We need a stop for the undriven carriage of a gantry robot: the piece that meets a rubber-like bumper when the axis overruns.

Datum is the carriage's end face, on the bumper's axis. The face has two M3 threads, 16 mm to the left and right of the axis, and between them an open bore of 24.4 mm. Below, the carriage reaches out under the stop: a trough of 12.2 mm radius about the axis, with flat shoulders 8.5 mm below the axis on both sides. On each shoulder stands a screw's button head, 5.7 mm wide and 1.65 mm high but only 0.4 mm at its rim, its middle 12.5 mm to the side of the axis and 6.5 mm in front of the end face.

The bumper is a ring, 22 mm outside and 14 inside. It must be met 6 mm in front of the end face, over its whole ring, and pushes with up to 1,050 N. Nothing passes through the middle. Indoors, behind a dust seal. 300 a year.

The bumper needs a full face of at least 22 mm, and the trough allows 24.4. A 24 mm disc fits both. Two ears, 10 mm high and 39 mm across in all, carry it to the screws and stay above the trough's shoulders, 1.85 mm clear of the screw heads there. The disc passes closer: the heads' rims, 9.65 mm to the side of the axis and 8.1 mm below it, lie 12.6 mm from the axis, which leaves the disc 0.6 mm.

The contact plane sets the thickness at 6 mm. Since the disc lies over an open bore, the plate works as a short beam resting on its ears. Half the load, 525 N, acts about 6.5 mm inside each edge of the bore: 3,400 N mm on a section of 24 × 6² / 6 = 144 mm³, or 24 MPa. That is little for 6061-T6, so no steel is needed.

It is milled from plate, with 2.5 mm fillets where ears and disc meet and two 3.4 mm holes. The middle stays solid, as no screw runs through it.

The part in FreeCAD (millimetres):

```python
"""Stop plate. It lies flat: z = 0 is the face against the carriage, and z runs along the bumper's axis toward the bumper."""

import math
import FreeCAD as App
import Part
from FreeCAD import Vector

CLEAR = {2.5: 2.9, 3: 3.4, 4: 4.5, 5: 5.5, 6: 6.6}
NUT_D = 24
NUT_FLANGE = 6
NUT_HOLES = 32
NUT_EAR = (10, 3.5)


def upright_edges(shape, height):
    return [e for e in shape.Edges if abs(e.CenterOfMass.z - height / 2) < 0.01]


def eared(d, holes, height):
    """A disc with two ears."""
    length, width = holes + 2 * NUT_EAR[1], NUT_EAR[0]
    ears = Part.makeBox(length, width, height, Vector(-length / 2, -width / 2, 0))
    ears = ears.makeFillet(2, upright_edges(ears, height))
    body = Part.makeCylinder(d / 2, height).fuse(ears).removeSplitter()
    # The inner corners, where the ears meet the disc
    corners = [e for e in upright_edges(body, height)
               if abs(math.hypot(e.CenterOfMass.x, e.CenterOfMass.y) - d / 2) < 0.01]
    return body.makeFillet(2.5, corners)


STOP_PLATE_HOLES = [Vector(x, 0, 0) for x in (-NUT_HOLES / 2, NUT_HOLES / 2)]

plate = eared(NUT_D, NUT_HOLES, NUT_FLANGE)
for point in STOP_PLATE_HOLES:
    plate = plate.cut(Part.makeCylinder(CLEAR[3] / 2, NUT_FLANGE, point))

result = plate
Part.show(result)
```
